Each rotor drive of a toy quadcopter sits in a cup-shaped housing that is open above. We need its lid, 200,000 a year. In mm: y from the rotor's axis toward the arm, z from the housing's rim.

- The rim reaches y -17.8 in front and ±11.8 at the sides. It runs back as a neck to y 35, ±7.2 wide at its end.
- 1.7 x 6 screws go down at x ±7.3, y -11.8, onto faces at z 1.2, and at x 0, y 29, onto a face at z 1.0.
- A bearing tower, 5.8 across at its top and slightly wider below, rises on the axis to z 10.9. In a crash the propeller pushes it sideways. The propeller turns above z 11.7.
- A motor, 8.5 across, stands at y 11.3 with its end at z 5.4. It gives off about 1.2 W in hover and must not climb out of its press fit.
- The rotor blows air down on the lid.

Besides closing the housing, the lid has three jobs: back the tower, keep the motor down and let air in.

A raised turret surrounds the tower and ends in a cone with a 6.2 mm hole. The tower can lean less than 0.2 mm before the lid helps to hold it. A rib under the hump over the motor stands 0.2 mm above the motor's end, so it stops the motor without pressing on it.

Two openings beside that rib leave nearly half of the motor's end bare to the downwash, and four more cut the turret's edge. All face upward, so pins in the mould form them, without slides.

Polypropylene with 0.8 mm walls is light and survives knocks. The side walls lean in by 6 degrees, which frees them from the mould. The screws' heads sit in 3.7 mm wells, so that the screws can stay short. Two low fins stand on the front part.

The model, in build123d:

```python
"""Pod cover: the lid of a rotor drive's housing, the pod.

Heights count from the ground under the toy; the housing's rim, the brief's z 0, lies at SEAM_Z.
"""

import math
from functools import cache
from build123d import *

SKIN = 0.8
DRAFT = 1.0
CLEAR_D = 1.9
WELL_D = 3.7
MODULE = 0.3
PINION_TEETH = 11
GEAR_TEETH = 64
MOTOR_Y = MODULE * (PINION_TEETH + GEAR_TEETH) / 2 + 0.05
MOTOR_L = 20
MOTOR_Z = 101.8  # its front face, looking down
TOWER_TOP_Z = 127.3
TOWER_D = 5.8
SEAM_Z = 116.4  # between housing and cover
POD_HALF = 11.8
POD_FRONT = 17.8
POD_FACE_HALF = 8
POD_CORNER = (POD_FACE_HALF + POD_FRONT) / math.sqrt(2)  # the bevels beside the face
POD_KEEL = [(3.6, 87.5), (14.5, 95.3), (20, 101.5)]  # the inboard side, y and z
POD_BACK_BEVEL = 12.3
POD_BACK_ANGLE = 30
NECK_HALF = 9.3
NECK_TAPER = 3.5
NECK_END = 35
POD_EDGE_R = 1.6
NECK_SCREW_Y = 29
NECK_BOSS_Z = 117.4  # the housing's boss, on which the cover is screwed
POD_BOSS_X, POD_BOSS_Y = 7.3, -11.8
BRIDGE_T = 1.2
COVER_TOP_Z, NECK_TOP_Z, COVER_LEAN = 119.8, 118.6, 6
TURRET_D, TURRET_TOP_Z, TURRET_LEAN, HUMP_D = 19.4, 123.9, 3, 11.6
CONE_D, CONE_TOP_D = 11, 7.6
VENT_W, VENT_D, VENT_Z, VENT_ANGLES = 4.4, 13, 121.6, (30, 150, 240, 300)  # over the turret's edge, from VENT_D outward and VENT_Z upward
HUMP_SPINE, HUMP_VENT_YS, HUMP_VENT_Z, MOTOR_END_PLAY = 1.8, (10.6, 17.6), 120.4, 0.2  # the motor's end lies open either side of a spine
FIN_X, FIN_YS, FIN_H = 10, (-10.4, -3), 1.6
UP = (0, 0, 1)
SIDES = (1, -1)


def sin(degrees):
    return math.sin(math.radians(degrees))


def cos(degrees):
    return math.cos(math.radians(degrees))


def tan(degrees):
    return math.tan(math.radians(degrees))


def outline(points):
    """A polygon in the XY plane; a third number at a point rounds that corner."""
    with BuildSketch() as sketch:
        Polygon(*[p[:2] for p in points], align=None)
        for x, y, radius in (p for p in points if len(p) > 2):
            fillet(sketch.vertices().sort_by_distance((x, y, 0))[0], radius)
    return sketch.sketch


def prism(plane, points, length, draft=0):
    """An outline on a plane, extruded along the normal and narrowing by its draft."""
    with BuildPart() as part:
        with BuildSketch(plane):
            add(outline(points))
        extrude(amount=length, taper=draft)
    return part.part


def rectangle(u0, u1, v0, v1, *radius):
    return [(u0, v0, *radius), (u1, v0, *radius), (u1, v1, *radius), (u0, v1, *radius)]


def block(x0, x1, y0, y1, z0, z1):
    (x0, x1), (y0, y1), (z0, z1) = sorted((x0, x1)), sorted((y0, y1)), sorted((z0, z1))
    return Solid.make_box(x1 - x0, y1 - y0, z1 - z0, Plane((x0, y0, z0)))


def post(at, way, diameter, length, draft=0):
    """A boss or pin from a point along a way; with draft it widens as it goes."""
    plane = Plane(at, z_dir=way)
    if draft:
        return Solid.make_cone(diameter / 2, diameter / 2 + length * tan(draft), length, plane)
    return Solid.make_cylinder(diameter / 2, length, plane)


def turned(profile, at=(0, 0, 0), way=UP):
    """A profile of (radius, length) revolved about an axis."""
    with BuildPart() as part:
        with BuildSketch(Plane.XZ):
            add(outline(profile))
        revolve(axis=Axis.Z)
    return part.part.moved(Plane(at, z_dir=way).location)


def carved(views, inset=0):
    """The body that has these outlines, each seen square to its plane; with inset, the room inside its walls."""
    with BuildPart() as part:
        for k, (plane, points) in enumerate(views):
            with BuildSketch(plane.offset(-200)):
                add(outline(points))
                if inset:
                    offset(amount=-inset, kind=Kind.INTERSECTION)
            extrude(amount=400, mode=Mode.INTERSECT if k else Mode.ADD)
    return part.part


def softened(views, radius, inset=0):
    """A carved body with all its edges rounded."""
    with BuildPart() as part:
        add(carved(views, radius))
        offset(amount=radius - inset)
    return part.part


POD_ABOVE = SEAM_Z + 10  # the side walls' outlines run on past the lid's top


def bevel_views(angle, profile):
    """Two mirrored faces of the pod, whose normals lie at this angle to x."""
    ways = [Vector(side * cos(angle), sin(angle), 0) for side in SIDES]
    return [(Plane((0, 0, 0), x_dir=way, z_dir=way.cross(Vector(UP))), [(-40, profile[0][1]), *profile, (-40, POD_ABOVE)]) for way in ways]


@cache
def cover_skin(inset=0):
    leaning = lambda size, z: (size - math.copysign(1, size) * (z - SEAM_Z) * tan(COVER_LEAN), z)
    low = SEAM_Z - 5
    flanks = lambda angle, size: bevel_views(angle, [leaning(size, low), leaning(size, POD_ABOVE)])
    ends = lambda front, back, top: (Plane.YZ, [leaning(front, low), leaning(back, low), leaning(back, top), leaning(front, top)])
    head = [ends(-POD_FRONT, POD_KEEL[-1][0], COVER_TOP_Z), *flanks(0, POD_HALF), *flanks(-45, POD_CORNER), *flanks(POD_BACK_ANGLE, POD_BACK_BEVEL)]
    neck = [ends(2, NECK_END, NECK_TOP_Z), *flanks(NECK_TAPER, NECK_HALF)]
    with BuildPart() as skin:
        add([softened(views, POD_EDGE_R, inset) for views in (head, neck)])
        split(bisect_by=Plane.XY.offset(SEAM_Z - inset))
        high = TURRET_TOP_Z - inset - SEAM_Z
        add(post((0, 0, SEAM_Z + 0.8), UP, TURRET_D - 2 * inset, high - 0.8, -TURRET_LEAN))
        add(post((0, MOTOR_Y, SEAM_Z + 0.8), UP, HUMP_D - 2 * inset, high - 1.2, -TURRET_LEAN))
        add(turned([(0, SEAM_Z + high), (CONE_D / 2 - inset * 0.6, SEAM_Z + high), (CONE_TOP_D / 2 - inset * 0.6, TOWER_TOP_Z - 0.1 - inset), (0, TOWER_TOP_Z - 0.1 - inset)]))
    return skin.part


def cover_wells():
    """Where each screw's head seats, the end of its boss, and the front part's top, from which all bosses and wells are measured."""
    front = [((side * POD_BOSS_X, POD_BOSS_Y, SEAM_Z + BRIDGE_T + SKIN), SEAM_Z + BRIDGE_T, COVER_TOP_Z) for side in SIDES]
    return [*front, ((0, NECK_SCREW_Y, NECK_BOSS_Z + SKIN), NECK_BOSS_Z, COVER_TOP_Z)]


def cover_openings():
    vent = prism(Plane.XY.offset(VENT_Z), rectangle(VENT_D / 2, TURRET_D / 2 + 0.5, -VENT_W / 2, VENT_W / 2), TOWER_TOP_Z - VENT_Z, -DRAFT)
    hump = prism(Plane.XY.offset(HUMP_VENT_Z), rectangle(HUMP_SPINE / 2, HUMP_D / 2 + 0.5, *HUMP_VENT_YS), TOWER_TOP_Z - HUMP_VENT_Z, -DRAFT)
    return [*[vent.rotate(Axis.Z, angle) for angle in VENT_ANGLES], *both_sides([hump]), *[post(seat, UP, WELL_D, top - seat[2] + 0.5, DRAFT) for seat, _, top in cover_wells()]]


def both_sides(shapes):
    return [*shapes, *[shape.mirror(Plane.YZ) for shape in shapes]]


stop_z, (fin_front, fin_back) = MOTOR_Z + MOTOR_L + MOTOR_END_PLAY, FIN_YS
with BuildPart() as cover:
    add(cover_skin())
    add(cover_skin(SKIN), mode=Mode.SUBTRACT)
    for (x, y, _), end, top in cover_wells():
        add(post((x, y, end), UP, WELL_D + 2 * SKIN, top - end - SKIN / 2, DRAFT))
        add(post((x, y, end), UP, CLEAR_D, top - end), mode=Mode.SUBTRACT)
    fin = [(fin_front, COVER_TOP_Z - SKIN / 2), (fin_front + 0.4, COVER_TOP_Z + FIN_H, 0.5), (fin_back, COVER_TOP_Z + FIN_H / 2, 0.5), (fin_back + 0.4, COVER_TOP_Z - SKIN / 2)]
    add(both_sides([prism(Plane.YZ.offset(FIN_X - SKIN / 2), fin, SKIN)]))
    add(block(-SKIN / 2, SKIN / 2, MOTOR_Y + 1, MOTOR_Y + HUMP_D / 2 - SKIN, stop_z, TURRET_TOP_Z - SKIN))  # keeps the motor down in its sleeve
    add(cover_openings(), mode=Mode.SUBTRACT)
    add(post((0, 0, TURRET_TOP_Z), UP, TOWER_D + 0.4, TOWER_TOP_Z - TURRET_TOP_Z), mode=Mode.SUBTRACT)  # backs the tower in a knock

result = cover.part
```
